Cables run over the shoulder of a foundry robot's forearm, and on one side they need a guard against knocks and splashes. Three Ø30 bosses with M8 threads stand ready in a level row, at 0, 170 and 340 mm from the rear one, and the floor of a hose box hangs 185 mm above their centres. A 6 mm bracket for an air regulator is clamped over the guard's outer face by the two front screws. Allow for someone leaning on the upper edge with 300 N, and for dust, heat and hose water; one robot takes one, 150 a year.

A flat plate is enough: the cables lie behind it, and it only has to stand up from its row of screws. I laser-cut it from 6 mm S235, 390 × 200 mm, with no bends. Grey paint keeps it from rusting under hose water.

It reaches 25 mm beyond the centres of the end bosses and 180 mm above them, so 5 mm stay open under the hose box and the two never rattle together.

Leaning on the top edge bends it over the bosses. Counting only the 30 mm of plate that lie on each of them, 300 N × 165 mm on a section 90 × 6 gives 92 MPa when all three share it evenly, well under the 235 MPa at which S235 yields. Leaning at one end loads almost only the boss there: with the 25 mm of plate on either side of its centre, a section 50 × 6 gives 165 MPa, which still holds. In 5 mm sheet that would be 238 MPa, so it stays at 6 mm, which also gives the regulator's bracket a firm backing.

The holes are Ø9, loose enough for three cast bosses. The corners have a 14 mm radius, because fitters reach past them.

The part in CadQuery (millimetres):

```python
"""Shield, lying flat: x runs to the front, y up.

The origin is 120 ahead of the rear boss and 187 below the row of bosses; POST_TOP is the underside of the hose box.
"""

import cadquery as cq

CLEAR = {3: 3.4, 4: 4.5, 5: 5.5, 6: 6.6, 8: 9, 10: 11, 12: 13.5, 16: 17.5, 20: 22, 24: 26, 30: 33}  # ISO 273

POST_TOP = 372
SHIELD_Z = 187
SHIELD_XS = (-120, 50, 220)

SHIELD_T = 6

x0, x1 = -145, 245
y0, y1 = SHIELD_Z - 20, POST_TOP - 5

result = (
    cq.Workplane("XY")
    .moveTo((x0 + x1) / 2, (y0 + y1) / 2)
    .rect(x1 - x0, y1 - y0)
    .extrude(SHIELD_T)
    .edges("|Z")
    .fillet(14)
    .faces(">Z")
    .workplane(origin=(0, 0, 0))
    .pushPoints([(x, SHIELD_Z) for x in SHIELD_XS])
    .hole(CLEAR[8])
)
```
